A fixed tube has to lead a robot's cables up through its turning axis. Heights are from the robot's mounting face. The base offers a 97 H7 bore from z 202 to 235, open from below. Above that, a sleeve with a 108 bore turns round the tube. A lip seal for a 95 shaft runs on it at z 518 to 530 and keeps gear grease in. A turning plate lies at z 555, and a V-ring for a 95 shaft closes the gap to it. The cable bundle is 70 across and twists half a turn each way inside. The tube carries only seal friction and the cables' drag, but mustn't turn or creep upward. We build 200 a year.

The seals fix the outside at 95. I bore it to 85, which leaves the bundle 7.5 all round and a wall of 5.

The tube goes in from below. Its seat is 97.09 across, 0.09 over the base's bore, and holds by friction without screws. The rest is 2 mm smaller than that bore, so the seal's track passes through without a scratch. A collar of 106, 8 thick, stops against the underside and keeps the tube from creeping up.

It ends at z 553, 2 mm short of the turning plate. The edges have 1 mm chamfers, which also spare the cables at both mouths.

C45 can be induction-hardened where the lip seal runs, and it grinds well. The piece is turned from thick-walled tube, and only the seat and the seal's track are ground.

The part in CadQuery (millimetres):

```python
"""Cable tube."""

import cadquery as cq

SHRINK_FIT = 0.09  # a seat that holds by friction alone is this much over its bore

J1_FLANGE = 40
J1_NOSE = 75  # case in front of the flange
J1_PROUD = 10  # carrier in front of the case
J1_FACE = 360  # the swivel body's underside, on the reducer's flange
BASE_FLOOR = J1_FACE - (J1_FLANGE + J1_NOSE + J1_PROUD)
BASE_ROOF = 200
CABLE_TUBE_OD, CABLE_TUBE_BORE, TUBE_TOP = 95, 85, 553

START = BASE_ROOF - 6
COLLAR_TOP = BASE_ROOF + 2
EDGE = 1

collar = 106 / 2
seat = (CABLE_TUBE_OD + 2 + SHRINK_FIT) / 2
outer = CABLE_TUBE_OD / 2
bore = CABLE_TUBE_BORE / 2

# The half section: (radius, height) corners, with the proud corners chamfered
section = [
    (collar - EDGE, START),
    (collar, START + EDGE),
    (collar, COLLAR_TOP - EDGE),
    (collar - EDGE, COLLAR_TOP),
    (seat, COLLAR_TOP),
    (seat, BASE_FLOOR - EDGE),
    (seat - EDGE, BASE_FLOOR),
    (outer, BASE_FLOOR),
    (outer, TUBE_TOP - EDGE),
    (outer - EDGE, TUBE_TOP),
    (bore + EDGE, TUBE_TOP),
    (bore, TUBE_TOP - EDGE),
    (bore, START + EDGE),
    (bore + EDGE, START),
]

result = cq.Workplane("XZ").polyline(section).close().revolve(360, (0, 0), (0, 1))
```
